Motor leads on our gantry end in round panel connectors, and these need a holder beside each base motor, 400 a year. The buyer plugs in from the rear.

Measure x from the motor plate's inner face (rear is minus), y from the screw's centre line, z from the beam's underside. The bench is at z -8.

- Motor plate: 10 mm thick, its side edge at y 28.5, with M3 threads at x -5, z 4.5 and 12.5.
- Motor: 57 mm square, centred on the screw at z 47.5, so its underside is at z 19; from x -10 to -65.
- Connectors: up to three. Each has an M12 thread with one flat 5.6 mm from its centre, a 15 mm flange in front of the panel and a nut 15 mm across flats behind it. The tail runs 24 mm forward and must clear the motor. The connector must not turn.

Plugging pushes with about 30 N. Dry, indoors, in plain view.

The threads are at the front of the motor and the plugs come from the rear, so one bent sheet links the two: a leg in line with the motor's side but 2 mm below the motor, and a panel 9 mm behind the motor. It is 2 mm DC01, laser cut and powder coated.

The panel has three holes in a column at y 42.5, 22 mm apart. There the tails pass beside the motor, and the nuts sit on flat metal clear of the bend. The holes are 12.2 mm with one flat, which keeps the connectors from turning; a laser cuts that as easily as a circle.

The panel is 64 mm high, from 4 mm above the bench. The leg is only 21 mm high over most of its length, since it has just two screws to reach.

Worst case is 30 N on the top connector. It is 13 mm beside the leg and 43 mm above the leg's middle, and gives about 50 MPa through the screw holes, which mild sheet takes easily.

The model, in CadQuery:

```python
"""Socket plate. As it stands on the machine, in the brief's x, y and z: the leg lies on the motor plate's edge, and the panel faces the rear."""

import cadquery as cq

CLEAR = {3: 3.4, 4: 4.5, 5: 5.5}
PLATE_T = 10
MOTOR_W = 57
SHEET_T, SHEET_R, SHEET_CORNER = 2, 2, 2
SOCKET_X, SOCKET_Y, SOCKET_ZS, SOCKET_EDGE = -76, 42.5, (6, 28, 50), 10
SOCKET_LEG_H = 17
SOCKET_PANEL_L = 10
SOCKET_SCREWS = (4.5, 12.5)
SOCKET_THREAD = 12
SOCKET_HOLE = 12.2
SOCKET_FLAT = 5.6
SOCKET_LOW, SOCKET_HIGH, SOCKET_OUT = SOCKET_ZS[0] - SOCKET_EDGE, SOCKET_ZS[-1] + SOCKET_EDGE, SOCKET_Y + SOCKET_EDGE


def socket_section(d):
    """Round with one flat, which keeps a connector from turning."""
    flat = SOCKET_FLAT + (d - SOCKET_THREAD) / 2
    return cq.Sketch().circle(d / 2).push([(flat + d / 2, 0)]).rect(d, d, mode="s").reset()


y, hole = MOTOR_W / 2, socket_section(SOCKET_HOLE)
bend = SHEET_R + SHEET_T
p = (
    cq.Workplane("XY", origin=(0, 0, SOCKET_LOW))
    .moveTo(0, y)
    .lineTo(0, y + SHEET_T)
    .lineTo(SOCKET_X + bend, y + SHEET_T)
    .tangentArcPoint((-SHEET_R, SHEET_R))
    .lineTo(SOCKET_X + SHEET_T, SOCKET_OUT)
    .lineTo(SOCKET_X, SOCKET_OUT)
    .lineTo(SOCKET_X, y + bend)
    .tangentArcPoint((bend, -bend))
    .close()
    .extrude(SOCKET_HIGH - SOCKET_LOW)
)
p = p.cut(
    cq.Workplane("XY", origin=(SOCKET_X + SOCKET_PANEL_L, y, SOCKET_LEG_H))
    .box(-SOCKET_X, 4 * SHEET_T, SOCKET_HIGH, centered=(False, True, False))
)
leg_corners = p.edges("|Y").filter(lambda e: e.Center().x > SOCKET_X + bend)
p = p.edges("|X and >Y").add(leg_corners).fillet(SHEET_CORNER)
p = p.cut(
    cq.Workplane("XZ", origin=(0, y, 0))
    .pushPoints([(-PLATE_T / 2, z) for z in SOCKET_SCREWS])
    .circle(CLEAR[3] / 2)
    .extrude(2 * SHEET_T, both=True)
)
for z in SOCKET_ZS:
    p = p.cut(cq.Workplane("YZ", origin=(SOCKET_X, SOCKET_Y, z)).placeSketch(hole).extrude(SHEET_T))

result = p
```
